- Clamps a battery down on a small flying craft, and comes off by hand.
- Datum: centre of the battery's top face, z up. The battery is 20 mm wide and 31 mm long, and foam pushes it up with about 5 N.
- Fixed pins stand on both sides: 0.5 mm square, ten a row at 2 mm pitch, rows at x ±11, tips at z 3.65.
- Two pass-through socket strips with solder feet sit on top of the part and grip the pins. Each is 20.4 mm long. Its feet reach 2 mm from the row's centre, alternately inward and outward, and its contacts are 1.6 mm high.
- A payload of 15 g may sit on top and lands at 3 g: 0.44 N.
- Every gram counts. Indoor use, 8,000 a year.

Socket strips need solder pads, so the plate is a piece of circuit board: FR4, 1 mm thick, drilled and routed. It needs no circuit.

The strips set the outline. At 21 mm long it covers their 20.4 mm, and at 27.2 mm wide it reaches 0.6 mm past the outer feet. The pins pass through 0.9 mm holes. Plate and contacts are 2.6 mm high together, so pins of 3.65 mm run right through the contacts.

Two windows of 16.4 × 7.8 mm take out almost half of the area to save mass, and stop 0.8 mm short of the inner feet. Three crossbars, 1.8 mm wide, remain over the battery. If they took the whole 5 N at mid-span between the rows, the stress would be (5 × 22 / 4) / (3 × 1.8 × 1² / 6) = 31 MPa, about a tenth of what FR4 bears. The payload presses the other way and is far smaller.

The friction on the pins is to be tested.

CAD program (build123d, mm):

```python
"""Battery holder."""

from build123d import *

CORNER_R = 0.5
PITCH, WAYS, ROW_X = 2, 10, 22 / 2
PIN_HOLE = 0.9
HOLDER_W, HOLDER_L, HOLDER_T = 27.2, 21, 1
WINDOW_W, CROSSBAR = 16.4, 1.8


def holder_outline():
    window_l = (HOLDER_L - 3 * CROSSBAR) / 2
    with BuildSketch() as outline:
        Rectangle(HOLDER_W, HOLDER_L)
        with GridLocations(0, window_l + CROSSBAR, 1, 2):
            RectangleRounded(WINDOW_W, window_l, CORNER_R, mode=Mode.SUBTRACT)
    return outline.sketch


with BuildPart() as holder:
    extrude(holder_outline(), HOLDER_T)
    with GridLocations(2 * ROW_X, PITCH, 2, WAYS):
        Hole(PIN_HOLE / 2)

result = holder.part
```
